At dusk the pilot of a toy aircraft tells its heading by a red light along the pointed tail. The light is a strip board 3.6 mm wide and 0.8 mm thick with four flat red LEDs, lying on a level foam shelf, through which its two wires come up under its left end; this part covers it and spreads its glow. Taking the corner of the strip's V as the datum (x forward), its centre line follows (0, 0), (10.5, ±19) and (22, ±30.5), with the bends rounded to 6.2 mm radius. The foam in front stands 3.3 mm from that line, and the shelf is open behind. Expect tail-first knocks from a 110 g aircraft and dry outdoor use. 60,000 a year are wanted.

It has to pass red light and survive knocks on an exposed edge, so it is red-tinted polycarbonate; acrylic would be clear enough but cracks more easily. It is injection moulded with a polished cavity and parts at its rim.

The shape is an upturned trough that follows the strip's bent line, 6.2 mm wide and 3.2 mm high. That leaves 0.2 mm to the foam in front. The walls are 1 mm, so the room inside is 4.2 mm wide and 2.2 mm high: 0.3 mm beside the strip on each side, and 1.4 mm above it for the LEDs. The upper edge has a radius of 1 mm, equal to the wall, which keeps the thickness even round the corner. Walls without draft would drag on the core and scuff on the polished cavity, so they have 1° inside and out, and narrow upward from these widths at the rim; over the 2.2 mm of straight wall that takes 0.04 mm a side and leaves the wall at 1 mm. The flat rim gives a glue face on the foam all the way round, so the part needs no hooks or screws.

The model, in build123d:

```python
"""Tail lens. Here x points aft, and the corner of the strip's V lies at x = 102; z runs up from the shelf."""

from build123d import *

SKY = 90  # above everything
TAIL_BAND = [(80, 30.5), (91.5, 19), (102, 0)]
LENS_W, LENS_H, LENS_T = 6.2, 3.2, 1  # the width is that at the rim
DRAFT = 1  # of the walls, inside and out


def both(points):
    """Points of the right side, and their twins on the left."""
    return [*points, *((x, -y, *rest) for x, y, *rest in reversed(points) if y)]


def prism(outline, start=20, end=SKY, taper=0):
    """A body over an outline, from one height to another; it narrows by the taper on the way."""
    with BuildPart() as body:
        with BuildSketch(Plane.XY.offset(start)):
            add(outline)
        extrude(amount=end - start)
        if taper:
            draft([face for face in faces() if abs(face.normal_at().Z) < 0.5], Plane.XY.offset(start), taper if end > start else -taper)
    return body.part


def tail_band(width):
    with BuildSketch() as band:
        with BuildLine():
            FilletPolyline(*both(TAIL_BAND), radius=LENS_W)
            offset(amount=width / 2)
        make_face()
    return band.sketch


def lens_room():
    return prism(tail_band(LENS_W - 2 * LENS_T), 0, LENS_H - LENS_T, DRAFT)


with BuildPart() as lens:
    add(prism(tail_band(LENS_W), 0, LENS_H, DRAFT))
    fillet(faces().sort_by(Axis.Z)[-1].edges(), LENS_T)
    add(lens_room(), mode=Mode.SUBTRACT)

result = lens.part
```
